Design the push keys for a robot vacuum cleaner's top panel. They pass a finger's press to switches on a board below. Depths are from the panel's outer face; x runs along the row from its middle.

- Three keys at x = −16, 0 and 16.
- They pass through a face plate (0 to 1.5 mm deep, holes 11.6 mm) and the shell (1.5 to 3.5 mm, holes 12 mm).
- Under each, a tactile switch has its top 4.3 mm deep. The board is at 9.3 mm.
- Two sleeves, 8.6 mm in diameter, stand on the shell's inside at x = ±31 and may locate the part.
- Lamp light passes through 3 mm holes 12 mm to one side of the row; keep it clear.
- No key may be pressed when the machine is laid on its top for cleaning.
- Yearly need: 50,000.

One compression-moulded silicone piece gives three keys and their location. The switches' own springs return them. A 1 mm mat, 76 x 16 mm, lies against the shell's inside. Its edge stays 2.5 mm short of the lamp holes. Two 8.4 mm holes grip the 8.6 mm sleeves, so the mat stays put during assembly.

The keys are 11 mm in diameter at the mat, with 2° of draft, which leaves them 0.4 mm clear of the face plate all round. They stop 0.4 mm below the outer face, so a flat table can't press them.

Each key is hollow behind, with a 1.8 mm roof. In the hollow a 3.6 mm plunger ends 3.9 mm deep, which leaves 0.4 mm to the switch. That gap takes up the parts' tolerances, so the shell can't hold a key down on its switch. When the machine stands on its wheels, the limp mat sags through the gap and the keys rest on their switches, 0.8 mm below the outer face. They don't work them: the whole piece weighs under 2 g, and a tactile switch takes 100 g or more. Under a finger the mat bends away from the shell, and the switch's spring lifts the key back.

The model, in CadQuery:

```python
"""Keypad."""

import cadquery as cq

WALL = 2
FASCIA_T = 1.5
FASCIA_BOSS_X = 31
KEY_XS = (-16, 0, 16)
KEY_D = 11
PANEL_Z = 9.3

# Three keys on a mat; each plunger stands just clear of a 5 mm tactile switch
mat, keys = FASCIA_T + WALL, [(x, 0) for x in KEY_XS]

keypad = (
    cq.Workplane("XY", origin=(0, 0, mat))
    .box(2 * FASCIA_BOSS_X + 14, 16, 1, centered=(True, True, False))
    .edges("|Z")
    .fillet(4)
    .faces(">Z")
    .workplane()
    .pushPoints([(FASCIA_BOSS_X, 0), (-FASCIA_BOSS_X, 0)])
    .hole(8.4)
)

caps = (
    cq.Workplane("XY", origin=(0, 0, mat))
    .pushPoints(keys)
    .circle(KEY_D / 2)
    .extrude(0.4 - mat, taper=2)
)
hollows = (
    cq.Workplane("XY", origin=(0, 0, mat + 1))
    .pushPoints(keys)
    .circle((KEY_D - 2.4) / 2)
    .extrude(2.2 - (mat + 1), taper=2)
)
plungers = (
    cq.Workplane("XY", origin=(0, 0, 2.2))
    .pushPoints(keys)
    .circle(3.6 / 2)
    .extrude(PANEL_Z - 5.4 - 2.2, taper=2)
)

result = keypad.union(caps).cut(hollows).union(plungers)
```
